A glass-fibre sleeve takes oil mist out of helium that flows through it from the inside outward. Its lower end needs a closure.

- Sleeve: 78 mm outside, 34.5 mm inside, squeezed lengthwise from 192 to 185 mm. The closure holds it squeezed.
- A wire screen, 79 mm outside, surrounds the sleeve and stands on the closure.
- A perforated steel tube, 34.925 mm outside, runs through the sleeve and ends level with it. It is the only support.
- A thin steel ring, 57.15 mm in diameter, is fixed on the closure and cuts into the fibre as a seal.
- The vessel round it has a 108.3 mm bore. Separated oil must run down past the closure.
- The gas inside can be 1 bar above the gas outside.

Volume: 2,000 a year.

The closure has to shut the central tube, back the whole end of the fibre and let the oil by. A plain disc of 82 mm does all three. It reaches 1.5 mm beyond the screen, so the screen has a floor to stand on, and it leaves a gap of 13 mm to the vessel's wall for the oil.

There is no hole in it. The central tube butts on the disc and is welded there, which shuts the tube and holds the squeezed sleeve at its length. Inside the sealing ring, 1 bar pushes down with 0.1 × π/4 × 57.15² = 257 N. Spread over the 110 mm round the tube, that is 2.3 N per mm of weld, beside the push of the fibre.

DC01 sheet of 1.52 mm welds well to the tube and to the thin ring. The disc is cut by laser and deburred, which needs no tool of its own for 2,000 a year.

The model, in FreeCAD:

```python
"""Coalescer cap."""

import FreeCAD as App
import Part
from FreeCAD import Vector

FRAME_T = 1.52
COALESCER_D = 78

cap = Part.makeCylinder((COALESCER_D + 4) / 2, FRAME_T)

result = cap
Part.show(result)
```
